Please design the cover for the middle of a toy quadcopter. Distances are in mm from the craft's centre at arm height, nose along +X.

Underneath lies a hexagonal circuit board, 44 across flats, with flats to nose and tail and its top at z = 4. It gets warm and carries a wire aerial that rises to z = 16, so radio must pass. Two red 3 mm lamps point forward at y = ±6, z = 10.5, with their tips at x = 23.8. A switch lever, 2 square, sticks out at the tail to x = -26.9; it is centred at z = 6.2 and slides 1 either way from y = 0.

The cover can hold on to four 3.8 square sleeves on the diagonals, 20.5 to 27.5 out, centred at z = 0 and free underneath. It goes on in one push, one way round only. Stay below z = 25; rotor tips pass 34.9 out on the diagonals. Expect knocks at -10 °C. Yearly need: 100,000.

A cover that gets knocked in the cold and has to snap on suits polypropylene in an impact grade. It is translucent, lets radio through, and is injection moulded with a 0.8 mm wall.

The six-sided body follows the board, and its sloping faces draw from the mould. The top is at 20 mm. Two rings of slots in the crown let warm air out.

Four forks reach down over the sleeves. Each leg has a barb that catches 0.35 mm under the sleeve. To pass it, a leg 0.9 mm wide bends over about 4 mm, which strains it by roughly 3 %; polypropylene takes that.

The forks alone would fit four ways round. A quarter turn off, the wall lands on a corner of the board; half a turn off, it lands on the switch lever, which has its notch only at the tail. Two upright windows, 3.8 × 5.6 mm, clear the lamps. The flanks also carry shallow panel grooves, 0.25 mm deep.

The model, in FreeCAD:

```python
"""Canopy."""

import FreeCAD as App
import Part
from FreeCAD import Vector
from math import cos, radians, sin, tan

QUARTERS = (0, 90, 180, 270)
ARM = 2
WALL = 0.8
PLAY = 0.2
SOCKET = ARM + PLAY + 2 * WALL
HUB_R = 20.5
CANOPY = [(-4, 25.5, 27.2, 6, 5), (2, 25, 26.6, 6, 6), (7.5, 24.3, 25.5, 6, 12), (12.5, 22.6, 22.8, 5.5, 32), (16, 19.4, 18.6, 4.5, 56), (18, 14.2, 14.1, 3, 72)]
NOSE_CORNER, CROWN_R, CROWN_H, CROWN_LEAN = 2, 13, 2, 30
EYE_Y, EYE_Z, EYE_W, EYE_H, NOSE_LED_X = 6, 10.5, 3.8, 5.6, 18.6
RIM = SOCKET / 2
FORK_W, FORK_TOP, FORK_BOTTOM, FORK_PROUD, FORK_PLAY, BARB = 5.9, 4.8, -3.6, 0.4, 0.15, 0.35
VENTS = [(10.3, -1.7, 1.6, 9), (3.4, -1.5, 1.1, 3.4)]  # two rings of six: distance, shift, width, length
GROOVE_R, GROOVE_L, GROOVE_W, GROOVE_HOOK, GROOVE_SPLAY, GROOVE_DEEP = 19.4, 13, 0.8, 3, 30, 0.25
NOTCH_W, NOTCH_TOP = 5.5, 8  # the switch's knob stands out of it, and stops a canopy that is the wrong way round


def turned(body, angles):
    """Copies of the body, turned about the Z axis."""
    return Part.makeCompound([body.rotated(Vector(0, 0, 0), Vector(0, 0, 1), angle) for angle in angles])


def rounded_polygon(points, radii):
    """A closed wire through the points, each corner with its own radius."""
    arcs = []
    for i, point in enumerate(points):
        before = (points[i - 1] - point).normalize()
        after = (points[(i + 1) % len(points)] - point).normalize()
        half_angle = before.getAngle(after) / 2
        reach = radii[i] / tan(half_angle)
        middle = point + (before + after).normalize() * (radii[i] / sin(half_angle) - radii[i])
        arcs.append((point + before * reach, middle, point + after * reach))
    edges = []
    for i, arc in enumerate(arcs):
        edges.append(Part.Arc(*arc).toShape())
        edges.append(Part.LineSegment(arc[2], arcs[(i + 1) % len(arcs)][0]).toShape())
    return Part.Wire(edges)


def canopy_form(inset):
    """The canopy's body, so far inside its skin."""
    sections = []
    for z, flank, nose, corner, lean in CANOPY:
        step = inset * cos(radians(lean))
        side, front = flank - step, nose - step
        wide, back, chin = side / sin(radians(60)), side * tan(radians(30)), (side - front / 2) / sin(radians(60))
        height = z - inset * sin(radians(lean))
        points = [(front, chin), (0, wide), (-side, back), (-side, -back), (0, -wide), (front, -chin)]
        radii = [NOSE_CORNER - step] + 4 * [corner - step] + [NOSE_CORNER - step]
        sections.append(rounded_polygon([Vector(x, y, height) for x, y in points], radii))
    return Part.makeLoft(sections, True, False, False, 8)


def crown(z, height):
    """A tapered hexagon with a flat towards the nose."""
    top_r = CROWN_R - height * tan(radians(CROWN_LEAN))
    outline = [(-CROWN_R, z), (CROWN_R, z), (top_r, z + height), (-top_r, z + height), (-CROWN_R, z)]
    profile = Part.makePolygon([Vector(x, -2 * CROWN_R, level) for x, level in outline])
    ridge = Part.Face(profile).extrude(Vector(0, 4 * CROWN_R, 0))
    # Three ridges cross in the hexagon, each with two of its flats
    second, third = turned(ridge, (60, 120)).Solids
    return ridge.common(second).common(third).Solids[0]


def canopy_room():
    return canopy_form(WALL).fuse(crown(CANOPY[-1][0] - 2 * WALL, CROWN_H + WALL))


def canopy_vents():
    vents = []
    for distance, shift, width, length in VENTS:
        corner = Vector(distance - width / 2, shift - length / 2, CANOPY[-1][0] + CROWN_H - WALL)
        vent = Part.makeBox(width, length, WALL, corner)
        vents.extend(turned(vent, range(0, 360, 60)).Solids)
    return Part.makeCompound(vents)


def canopy_eyes():
    """Windows for the two red lamps."""
    r = EYE_W / 2
    low, high = EYE_Z - EYE_H / 2, EYE_Z + EYE_H / 2
    a, b = Vector(NOSE_LED_X, r, low + r), Vector(NOSE_LED_X, r, high - r)
    c, d = Vector(NOSE_LED_X, -r, high - r), Vector(NOSE_LED_X, -r, low + r)
    outline = [
        Part.LineSegment(a, b),
        Part.Arc(b, Vector(NOSE_LED_X, 0, high), c),
        Part.LineSegment(c, d),
        Part.Arc(d, Vector(NOSE_LED_X, 0, low), a),
    ]
    eye = Part.Face(Part.Wire([curve.toShape() for curve in outline])).extrude(Vector(10, 0, 0))
    return Part.makeCompound([eye.translated(Vector(0, y, 0)) for y in (EYE_Y, -EYE_Y)])


def switch_notch():
    foot = (NOTCH_W + 1) / 2
    top = foot - (NOTCH_TOP - RIM) / tan(radians(84))
    outline = [(-foot, RIM), (foot, RIM), (top, NOTCH_TOP), (-top, NOTCH_TOP), (-foot, RIM)]
    profile = Part.makePolygon([Vector(-HUB_R, y, z) for y, z in outline])
    notch = Part.Face(profile).extrude(Vector(-6, 0, 0))
    top_edges = [e for e in notch.Edges if e.BoundBox.XLength > 1 and e.BoundBox.ZMin > NOTCH_TOP - 0.01]
    return notch.makeFillet(1.5, top_edges)


roof = CANOPY[-1][0]
diagonals = [angle + 45 for angle in QUARTERS]

fork = Part.makeBox(10, FORK_W, FORK_TOP - FORK_BOTTOM, Vector(HUB_R, -FORK_W / 2, FORK_BOTTOM))
fork = fork.makeFillet(0.6, [e for e in fork.Edges if e.BoundBox.XLength > 1])
forks = turned(fork, diagonals).common(canopy_form(-FORK_PROUD))

groove = Part.makeBox(GROOVE_W, GROOVE_L, roof, Vector(GROOVE_R - GROOVE_W / 2, -GROOVE_L / 2, roof / 2))
for side in (1, -1):
    hooked_end = Part.makeBox(GROOVE_HOOK, GROOVE_W, roof, Vector(0, -GROOVE_W / 2, roof / 2))
    hooked_end = hooked_end.rotated(Vector(0, 0, 0), Vector(0, 0, 1), side * GROOVE_SPLAY)
    groove = groove.fuse(hooked_end.translated(Vector(GROOVE_R, side * (GROOVE_L - GROOVE_W) / 2, 0)))
grooves = turned(groove, (60, 120, 240, 300)).cut(canopy_form(GROOVE_DEEP))

below_rim = Part.makeBox(4 * HUB_R, 4 * HUB_R, 10, Vector(-2 * HUB_R, -2 * HUB_R, RIM - 10))
canopy = canopy_form(0).cut(below_rim).fuse(crown(roof, CROWN_H))
canopy = canopy.makeFillet(0.5, [e for e in canopy.Edges if e.BoundBox.ZMin > roof + CROWN_H - 0.01])
canopy = canopy.fuse(forks).cut(canopy_room()).cut(canopy_vents()).cut(grooves)

# Each fork snaps over an arm socket
half, tip, hook = SOCKET / 2 + FORK_PLAY, SOCKET / 2 - BARB, -RIM - FORK_PLAY
jaw = [(half, RIM), (half, hook), (tip, hook), (tip, hook - 0.3), (half, FORK_BOTTOM)]
outline = [Vector(HUB_R, y, z) for y, z in [(-x, z) for x, z in jaw] + jaw[::-1]]
mouth = Part.Face(Part.makePolygon(outline + outline[:1])).extrude(Vector(10, 0, 0))
canopy = canopy.cut(turned(mouth, diagonals)).cut(canopy_eyes()).cut(switch_notch())

result = canopy
Part.show(result)
```
